The actuator that drives a robot's knee hangs in the thigh from an eye, and this block carries that eye between the two side plates of the thigh. Take the centre of the eye's pin as datum. The plates' inner faces lie 41 mm to each side. The 12 mm pin runs on into a blind hole in each plate, and each plate has a hole for an M6 screw 23 mm behind the pin. The eye is 30 mm across with a ball 16 mm wide, and the actuator swings fore and aft below it. It pushes and pulls with up to 8,200 N, roughly along the thigh. The block also has to keep the plates at their distance. 200 a year are wanted.

I want the pin supported right beside the ball, because a 12 mm pin spanning 82 mm on its own would bend. So the part is a solid block, 82 mm wide, 43 deep and 24 high, with a slot for the eye. The slot is 16.2 mm wide, which leaves the ball 0.1 mm a side, and it ends 17 mm behind the pin to clear the eye's 15 mm radius.

Behind the slot a web 14 mm thick joins the two halves. Taking each half's 4,100 N from the slot's edge to the plate gives at most 4,100 × 33 = 135 N m. On the web, with its rounded corners, that is about 135 MPa, well under the 500 or so at which 7075 yields.

An M6 thread 14 mm deep in each end draws the plates on. The block is milled: profile and pin bore first, then the slot.

The model, in CadQuery:

```python
"""Upper bridge."""

import cadquery as cq

SCREWS = {2: (0.4, 2.4, 3.8, 1.5), 2.5: (0.45, 2.9, 4.5, 2), 3: (0.5, 3.4, 5.5, 2.5), 4: (0.7, 4.5, 7, 3), 5: (0.8, 5.5, 8.5, 4),
          6: (1, 6.6, 10, 5), 8: (1.25, 9, 13, 6), 10: (1.5, 11, 16, 8), 12: (1.75, 13.5, 18, 10)}
END_PLAY = 0.2  # where two faces must not both bear


class Linear:
    """Sizes of a linear actuator. z runs from the fixed eye toward the rod."""

    def __init__(self, ball_w, pin):
        self.ball_w = ball_w
        self.pin = pin

    @property
    def clevis(self):
        """Half the width of the fork that takes a rod end's ball."""
        return (self.ball_w + END_PLAY) / 2


LEG = Linear(ball_w=16, pin=12)
HIP_EYE = (32, 567)
KNEE_EYE = (-55, 815)
LEG_PIVOT = ((17, 30, 9), 8, 41)
BRIDGE_SCREWS = [(KNEE_EYE[0] + 23, KNEE_EYE[1]), (HIP_EYE[0] + 1, HIP_EYE[1] - 22)]


def oblong(u0, u1, v0, v1, half):
    """A block along x, centred on x = 0, with y from u0 to u1 and z from v0 to v1."""
    return cq.Workplane("XY").box(2 * half, u1 - u0, v1 - v0).translate((0, (u0 + u1) / 2, (v0 + v1) / 2))


def tapped(body, point, half, m, depth):
    """Blind threads, drilled two pitches deeper."""
    pitch = SCREWS[m][0]
    for side in (1, -1):
        seat = cq.Workplane("YZ", origin=(side * half, *point))
        body = body.cut(seat.circle((m - pitch) / 2).extrude(-side * (depth + 2 * pitch)))
        body = body.cut(seat.circle(m / 2).extrude(-side * depth))
    return body


def bridge(eye, screw):
    """Spaces the thigh plates and holds an actuator's pin close to its eye"""
    half = LEG_PIVOT[2]
    body = oblong(-12, 31, -12, 12, half).edges("|X").fillet(10)
    body = body.cut(cq.Workplane("YZ").circle(LEG.pin / 2).extrude(half, both=True))
    return tapped(body, (screw[0] - eye[0], screw[1] - eye[1]), half, 6, 14)


block = bridge(KNEE_EYE, BRIDGE_SCREWS[0])
block = block.cut(oblong(-20, 17, -20, 20, LEG.clevis))

result = block
```
